Beside the free edge of an air shower's exit door, one piece has to close the end of the cabinet and form the door's jamb. It faces the clean room.

Measure depth from its outer face, and heights from the room's floor. The cabinet is 325 mm wide and stands from 45 to 2015. The door is 40 thick and flush with the face; its stop sits on the jamb, 45 to 75 deep. At 80 deep the jamb meets the passage wall's end flange, which starts 18.5 in from the jamb and is 30 wide. The outer side panel offers a 30 flange behind the face.

On the cabinet's middle line sit a button plate of 120 x 216, centred at 1300, with M5 screws at ±48 across and 0 and ±96 up, and a gauge with a 66 body at 1780.

It helps to carry the roof and takes pushes on the buttons. Daily wiping with detergent or alcohol; no flakes. 300 a year.

Face and jamb meet at the doorway's most exposed corner, so I fold them from one sheet and leave no seam there to clean. It is 1.5 mm stainless 304, laser cut, bent twice to an inside radius of 3 and passivated after welding. Paint could chip into the clean room.

The panel is 1970 high, from base to roof. The jamb is 80 deep: 40 for the door, 5 for its seal, 30 for the stop, and 5 that keep the stop off the bend. From there a return of 48.5 runs across the passage wall's end. That is the 18.5 to the wall's face plus its whole 30 flange, for a full lap to weld. The two folds also stiffen the tall face under the roof.

The window behind the button plate is 72 x 168. This leaves a lap of 24 all round, with the six 6.4 holes for M5 clinch nuts in its middle, 12 from either edge. The gauge gets a 67 hole for its 66 body.

The part in build123d (millimetres):

```python
"""Exit end panel. Its outer face lies on y = 0, and depth runs toward -y. Its lower edge, 45 above the room's floor, lies on z = 0."""

from build123d import *

HEIGHT = 2100
CAB_W, BASE_H, ROOF_H = 325, 45, 85
T, BEND_R = 1.5, 3  # sheet and inside bend radius
CEILING = HEIGHT - ROOF_H
WALL_H = CEILING - BASE_H
CLINCH = {4: (5.4, 7.9, 2), 5: (6.4, 8.7, 2), 6: (8.7, 11, 4)}  # hole, body, height
SIDE = CAB_W / 2
JAMB_D, FLANGE = 80, 30
PANEL_X = -SIDE + 15
GASKET_SET = 2
WALL_X = PANEL_X + T + GASKET_SET
GAUGE_D = 66
BUTTON_Z = 1300
GAUGE_Z = 1780
EXIT_PLATE = (120, 216)
STATION_LAP = 24
STATION_BAY = 96
X, Y, Z = Vector(1, 0, 0), Vector(0, 1, 0), Vector(0, 0, 1)
STANDING = (Align.CENTER, Align.CENTER, Align.MIN)
CUT = Mode.SUBTRACT


def facing(origin, z, x=None):
    """A place whose z axis points along z."""
    return Location(Plane(origin, x_dir=x or (Y if abs(z.X) > 0.5 else X), z_dir=z))


def boss(points, way, d, height, mode=Mode.ADD):
    with Locations(*[facing(p, way) for p in points]):
        Cylinder(d / 2, height, align=STANDING, mode=mode)


def drill(points, way, d, depth):
    boss(points, way, d, depth, CUT)


def plate(width, height, corner=0, window=None, holes=(), d=0):
    """A rectangular outline, with a window in its middle and holes of diameter d."""
    with BuildSketch() as outline:
        RectangleRounded(width, height, corner) if corner else Rectangle(width, height)
        if window:
            RectangleRounded(*window, mode=CUT)
        if holes:
            with Locations(*holes):
                Circle(d / 2, mode=CUT)
    return outline.sketch


def disc(outside, bore=0, holes=(), d=0):
    with BuildSketch() as outline:
        Circle(outside / 2)
        if bore:
            Circle(bore / 2, mode=CUT)
        if holes:
            with Locations(*holes):
                Circle(d / 2, mode=CUT)
    return outline.sketch


def folded(*line, t=T, radii=None):
    """The section of a bent sheet. One face runs along the line, and the metal lies to its left."""
    face = [Vector(p) for p in line]
    lefts = [Z.cross(b - a).normalized() for a, b in zip(face, face[1:])]
    mitres = [lefts[0], *((m + n) / (1 + m.dot(n)) for m, n in zip(lefts, lefts[1:])), lefts[-1]]
    back = [p + m * t for p, m in zip(face, mitres)]
    with BuildSketch() as section:
        Polygon(*face, *back[::-1], align=None)
        for k, radius in enumerate(radii or [BEND_R] * (len(line) - 2), 1):
            inner, outer = (back[k], face[k]) if lefts[k - 1].cross(lefts[k]).Z > 0 else (face[k], back[k])
            for corner, r in ((inner, radius), (outer, radius + t)):
                fillet(section.vertices().sort_by_distance(corner)[0], r)
    return section.sketch


def station_screws(size):
    x, y = ((side - STATION_LAP) / 2 for side in size)
    bays = round(2 * y / STATION_BAY)
    return [(s * x, y * (2 * k / bays - 1)) for s in (-1, 1) for k in range(bays + 1)]


def station_window(size):
    return (*[side - 2 * STATION_LAP for side in size], 6)


def station_openings(place, size):
    """For buttons and clinch nuts, in the sheet behind a station's plate."""
    extrude(place * plate(*station_window(size)), -T, mode=CUT)
    for at in station_screws(size):
        extrude(place * Pos(*at) * disc(CLINCH[5][0]), -T, mode=CUT)


def end_panel(end):
    """A cabinet's face beside a door, folded round into the jamb. The face lies on y = 0 and looks along end."""
    line = [(WALL_X + FLANGE, -end * JAMB_D), (-SIDE, -end * JAMB_D), (-SIDE, 0), (SIDE - T, 0)]
    return folded(*line[::-end])


with BuildPart() as part:
    extrude(end_panel(1), WALL_H)
    station_openings(facing((0, 0, BUTTON_Z - BASE_H), Y), EXIT_PLATE)
    drill([(0, 0, GAUGE_Z - BASE_H)], -Y, GAUGE_D + 1, T)

result = part.part
```
